Pick a motor for a toy that turns its arms through a 256 to 1 gear train of about 60 % efficiency. The arms need up to 0.11 N m and should average roughly 32 rpm, either way, from a 4.5 V battery. Runs last seconds to minutes, and the motor may be stalled for a second.

The pinion sits on the motor's shaft from 2.6 to 7 mm ahead of the mounting face, with a 1.94 mm press bore. Watch the neighbour: another pinion, 6.4 mm across, turns on a parallel axis 12.5 mm to one side and overlaps the front of the motor by 0.4 mm. Behind the mounting face there is room for 30 mm of length with terminals, and 22 mm across the other way.

We'll need 200,000 a year, so it should be a type that many makers supply.

At the motor, the job is up to 0.11 / (256 x 0.6) = 0.72 mN m, and a mean of 32 x 256 = 8,200 rpm. A small brushed motor of size 130, wound for 12,500 rpm at 6 V, runs free at 12,500 x 4.5 / 6 = 9,400 rpmand gives about 0.7 mN m near its best efficiency. It reverses by swapping polarity and is a bought standard type.

Its shape also solves the tight spot. The neighbouring pinion leaves 12.5 - 3.2 = 9.3 mm beside the axis. A round can of 20.1 mm would reach 10 mm and strike it; with the flats turned that way, the motor reaches 7.55 mm.

The can and end cap are 25 mm long together. A 6.1 mm bearing boss stands 1.6 mm ahead of the face, clear of the pinion. The shaft, drawn separately, is 2 mm thick, 0.06 mm over the pinion's bore, and reaches 9 mm ahead of the face, past the pinion's end at 7 mm. Two terminals stand 3 mm out of the rear, 6.6 mm either side of the axis.

CAD program (CadQuery, mm):

```python
"""Motor without its turning shaft, which is drawn separately; z = 0 is the mounting face, and the shaft points to +z."""

import math

import cadquery as cq

MOTOR_D, MOTOR_FLATS, MOTOR_L, MOTOR_CAP, MOTOR_TAB_L, MOTOR_TAB_AT = 20.1, 15.1, 25, 5, 3, 6.6  # size 130
MOTOR_SHAFT_D = 2
MOTOR_BOSS_D = 6.1
MOTOR_BOSS_H = 1.6


def flatted(top, diameter, flats, length):
    """Round body with two flats, from z = top downwards."""
    r, y = diameter / 2, flats / 2
    x = math.sqrt(r**2 - y**2)
    return (
        cq.Workplane("XY", origin=(0, 0, top))
        .moveTo(-x, -y)
        .lineTo(x, -y)
        .threePointArc((r, 0), (x, y))
        .lineTo(-x, y)
        .threePointArc((-r, 0), (-x, -y))
        .close()
        .extrude(-length)
    )


can = flatted(0, MOTOR_D, MOTOR_FLATS, MOTOR_L - MOTOR_CAP).faces(">Z").edges().fillet(0.9)
end_cap = flatted(MOTOR_CAP - MOTOR_L, MOTOR_D - 1, MOTOR_FLATS - 1, MOTOR_CAP)
boss = cq.Workplane("XY").circle(MOTOR_BOSS_D / 2).extrude(MOTOR_BOSS_H)

motor = (
    can.union(end_cap)
    .union(boss)
    .faces(">Z")
    .workplane(origin=(0, 0, 0))
    .circle(MOTOR_SHAFT_D / 2 + 0.02)
    .cutBlind(-(2 * MOTOR_BOSS_H + 1))
)

back = cq.Workplane("XY", origin=(0, 0, -MOTOR_L))
rear_boss = back.circle(MOTOR_BOSS_D / 2).extrude(-MOTOR_TAB_L / 2)
tabs = back.pushPoints([(MOTOR_TAB_AT, 0), (-MOTOR_TAB_AT, 0)]).rect(0.4, 2).extrude(-MOTOR_TAB_L)

result = motor.union(rear_boss).union(tabs)
```
